A grab's jaws swing on short pins, and each pin runs in a bronze bush held by the frame. Design the piece that holds the bush and joins it to the frame.

- Bush: 50 mm outside (pressed in) and 68 mm long, for a 40 mm pin. Grease reaches the bush through a drilling in the pin.
- Frame: two 12 mm plates lying together, the inner face 182 mm from the frame's centre plane. They stop 20 mm short of the pivot axis and reach round the piece from that side only. Their cut-outs can suit your diameter.
- Jaw plates face it at 160 and 236 mm from the centre plane. A shim pack, 3.7 mm as a rule, goes on the outer side.
- A 45 mm washer on the jaw sweeps past at 69.3 mm from the pivot axis, so stay within 46 mm of that axis.
- Peak load is 325 kN across the axis, pulling away from the frame plates.
- 960 a year, used outdoors with poor greasing.

A plain turned sleeve does this job. S355 suits it because it is welded to structural plate and the bush takes the pin's wear. Side thrust still wears the outer face, which bears on the shims; a thicker pack makes that good.

The finished length matches the 68 mm bush. In the 76 mm gap between the jaw plates, that leaves 8 mm for shims and running clearance. The outside is 86 mm, which keeps 3.8 mm from the passing washer and leaves an 18 mm wall round the finished 50 mm bore. A larger diameter would give the welds more length, but the washer allows only a few millimetres.

The peak load presses on the seat with 325,000 / (50 × 68) = 96 MPa. All four corners have 1.2 mm chamfers.

Welding will pull the sleeve out of line with its partner across the frame. The seat is therefore line bored, and the thrust face milled, in the finished frame. Turned to its final 50 mm bore and 68 mm length, the sleeve would have no metal left for either cut. So it is turned with a 46 mm bore and 70 mm long, the extra 2 mm at the outer end, and the chamfers that the cuts remove are made again afterwards.

CAD program (build123d, mm):

```python
"""Frame boss, as turned for welding into the frame. z = 0 is its inner end, 164 mm from the frame's centre plane; z points outward along the pivot axis."""

from math import dist
from build123d import *

BOSS_D = 86
BOSS_L = 68        # finished in the frame, as is the bore
BOSS_BORE = 50
BORE_STOCK = 4     # on the diameter, for line boring after welding
FACE_STOCK = 2     # at the outer end, for milling the thrust face


def outline(corners):
    """A plate's outline through corners (x, y, radius)."""
    with BuildSketch() as plan:
        Polygon(*[c[:2] for c in corners], align=None)
        for x, y, r in corners:
            if r:
                fillet(plan.vertices().sort_by_distance((x, y, 0))[0], r)
    return plan.sketch


def chamfered(corners):
    """The points of a profile (r, z); a third number is the chamfer at that corner, a fourth the radius of its fillet."""
    points = []
    for before, here, after in zip(corners[-1:] + corners, corners, corners[1:] + corners[:1]):
        if len(here) != 3:
            points.append(here[:2])
            continue
        for other in (before, after):
            share = here[2] / dist(here[:2], other[:2])
            points.append((here[0] + share * (other[0] - here[0]), here[1] + share * (other[1] - here[1])))
    return points


def section(corners):
    """Half the section of a round piece, to revolve about z."""
    radii = {c[:2]: c[3] for c in corners if len(c) == 4}
    return Plane.XZ * outline([(*point, radii.get(point, 0)) for point in chamfered(corners)])


def sleeve_profile(bore, outside, length, chamfer=1):
    return [(bore / 2, 0, chamfer), (outside / 2, 0, chamfer), (outside / 2, length, chamfer), (bore / 2, length, chamfer)]


def welded_sleeve_profile(bore, outside, length):
    return sleeve_profile(bore, outside, length, 1.2)


BOSS_PROFILE = welded_sleeve_profile(BOSS_BORE - BORE_STOCK, BOSS_D, BOSS_L + FACE_STOCK)

with BuildPart() as boss:
    revolve(section(BOSS_PROFILE), Axis.Z)

result = boss.part
```
